- Lid of a hoist's power supply case; carries the main switch and the arm cable's outlet.
- Datum: the middle of the case in plan; x forward, y across, z = 0 on the ends of its side walls.
- Side walls reach y ±141 and offer M4 threads at x ±59, y ±132. The front wall ends at z 0 and its outer face is at x 70.
- Rear: a removable wall presses a foam gasket forward against the plane x −65. Along the top the gasket covers z 0 to 5.
- Main switch: 22 mm neck at x 22, y −40.
- Cable gland M16 × 1.5 at x 42, y 108. Earth screw M4 at x 0, y 30, on bare metal.
- IP54. Loads: a hand on the switch, a tug on the cable.
- 300 a year.

The gasket decides the thickness. The lid's rear edge is part of its sealing face, so 5 mm sheet fills the whole band from z 0 to 5. The same 5 mm gives the M16 gland three turns of thread, without a nut inside.

In plan the lid is 135 × 282 mm: from the gasket's plane at x −65 to the front wall's outer face at x 70, and flush with both side walls. It lies on top of the walls, so the joint can be bedded in silicone against spray.

A laser cuts outline and holes in 5052. Gland and earth holes are then tapped. The lid is anodised black with these two masked, because an anodised surface would insulate the earth. The switch gets a 22.4 mm hole, the lid screws 4.5 mm.

CAD program (FreeCAD, mm):

```python
"""Case top."""

import FreeCAD as App
import Part
from FreeCAD import Vector

CLEAR = {3: 3.4, 4: 4.5, 5: 5.5, 6: 6.6, 8: 9, 10: 11, 12: 13.5, 16: 18}
CASE_X = 140
CASE_T = 5
SINK_Y = 135
SINK_BASE = 6
CASE_Y = 2 * (SINK_Y + SINK_BASE)
LID_SCREW = (59, -3)
SWITCH_AT, SWITCH_NECK, ELBOW_GLAND_AT = (22, -40), 22, (42, 108)
TOP_EARTH_AT = (0, 30)


def grid(dx, dy, x=0, y=0):
    return [(x + i * dx / 2, y + j * dy / 2) for i in (-1, 1) for j in (-1, 1)]


def holes(part, points, d):
    """Cuts one hole at each place into the part being built."""
    return part.cut([Part.makeCylinder(d / 2, CASE_T, Vector(x, y, 0)) for x, y in points])


LID_HOLES = grid(2 * LID_SCREW[0], 2 * (SINK_Y + LID_SCREW[1]))
openings = [([SWITCH_AT], SWITCH_NECK + 0.4), ([ELBOW_GLAND_AT], 16), ([TOP_EARTH_AT], 4)]

lid = Part.makeBox(CASE_X - CASE_T, CASE_Y, CASE_T, Vector(CASE_T - CASE_X / 2, -CASE_Y / 2, 0))
lid = lid.makeFillet(1, [e for e in lid.Edges if e.BoundBox.ZLength > CASE_T / 2])
lid = holes(lid, LID_HOLES, CLEAR[4])
for points, d in openings:
    lid = holes(lid, points, d)

result = lid
Part.show(result)
```
